The base is the fixed core of a small outrunner motor, 12,000 a year: it holds stator and bearings and passes 25 N of lift and 0.37 N m of torque to the arm below. Heights are from its mounting face: two 6 x 12 x 4 mm bearings have their outer faces at 2 and 12.5 mm, and the shaft pulls the lower one upward; the stator has a 14 mm bore, stands from 5.3 to 12.3 mm and may be seated on its end face out to 16 mm diameter, while its coils hang down to 3.6 mm outside 16.4 mm diameter. Four M3 screws on a 19 mm circle enter by 2.5 mm from below, and three 2.2 mm leads leave side by side, 1.9 mm above the face, midway between two screws.

The rotor runs close round the stator, so both bearing seats and the stator's seat must share one axis. I turn them in one chucking from 7075-T6, which stays stiff in a wall of 1 mm.

Between the bearings a web narrows the bore to 10.8 mm. The lower bearing pushes up against its shoulder, so lift does not depend on the press fit.

Outside, a 13.97 mm tube centres the stator with room for glue, and a 15.6 mm collar sets its height. Torque shears the glue by only 370 / (7 x 307 mm²) = 0.17 MPa.

The foot is 3 mm thick, which covers the screws' 2.5 mm and stays 0.6 mm below the coils. It is milled to four legs 6 mm wide, with 1.5 mm of metal round each thread. A full disc would stand in the way of the leads; between the legs they pass freely.

The model, in FreeCAD:

```python
"""Motor base."""

import math

import FreeCAD as App
import Part
from FreeCAD import Vector

FOOT_PCD = 19  # standard motor foot: four M3 on a 19 mm circle
FOOT_D, FOOT_W, FOOT_H, FOOT_DISC_D, FOOT_FILLET = 25, 6, 3, 17, 1.7
COLLAR_D, TUBE_D, TUBE_TOP, WEB_BORE, LEAD_IN = 15.6, 13.97, 12.5, 10.8, 0.3
BEARING_D = 12
BEARING_W = 4
BEARING_LOW = 2
BEARING_PRESS = 0.012
STATOR_Z = 5.3


def turned(profile):
    """A solid of revolution about z from (radius, z) points."""
    points = [Vector(r, 0, z) for r, z in profile]
    face = Part.Face(Part.makePolygon(points + points[:1]))
    return face.revolve(Vector(0, 0, 0), Vector(0, 0, 1), 360)


def base_outline(height):
    """The foot's cross and disc as a prism, with the arms on the diagonals."""
    arm_x = Part.makeBox(2 * FOOT_D, FOOT_W, height, Vector(-FOOT_D, -FOOT_W / 2, 0))
    arm_y = Part.makeBox(FOOT_W, 2 * FOOT_D, height, Vector(-FOOT_W / 2, -FOOT_D, 0))
    disc = Part.makeCylinder(FOOT_DISC_D / 2, height)
    prism = disc.multiFuse([arm_x, arm_y]).removeSplitter()
    # upright edges where the arms meet the disc
    corners = [e for e in prism.Edges
               if e.BoundBox.ZLength > height / 2
               and math.hypot(e.CenterOfMass.x, e.CenterOfMass.y) < FOOT_D / 2]
    prism = prism.makeFillet(FOOT_FILLET, corners)
    return prism.rotated(Vector(0, 0, 0), Vector(0, 0, 1), 45)


BASE_SIDE = [(FOOT_D / 2, 0), (FOOT_D / 2, FOOT_H), (COLLAR_D / 2, FOOT_H), (COLLAR_D / 2, STATOR_Z), (TUBE_D / 2, STATOR_Z),
             (TUBE_D / 2, TUBE_TOP - LEAD_IN), (TUBE_D / 2 - LEAD_IN, TUBE_TOP)]
HOUSING_R = (BEARING_D - BEARING_PRESS) / 2
BASE_BORE = [(HOUSING_R + LEAD_IN, TUBE_TOP), (HOUSING_R, TUBE_TOP - LEAD_IN), (HOUSING_R, TUBE_TOP - BEARING_W),
             (WEB_BORE / 2, TUBE_TOP - BEARING_W), (WEB_BORE / 2, BEARING_LOW + BEARING_W), (HOUSING_R, BEARING_LOW + BEARING_W),
             (HOUSING_R, LEAD_IN), (HOUSING_R + LEAD_IN, 0)]

part = turned(BASE_SIDE + BASE_BORE)
part = part.common(base_outline(TUBE_TOP))
for angle in (45, 135, 225, 315):
    a = math.radians(angle)
    centre = Vector(FOOT_PCD / 2 * math.cos(a), FOOT_PCD / 2 * math.sin(a), -1)
    part = part.cut(Part.makeCylinder(3 / 2, FOOT_H + 2, centre))

result = part.removeSplitter()
Part.show(result)
```
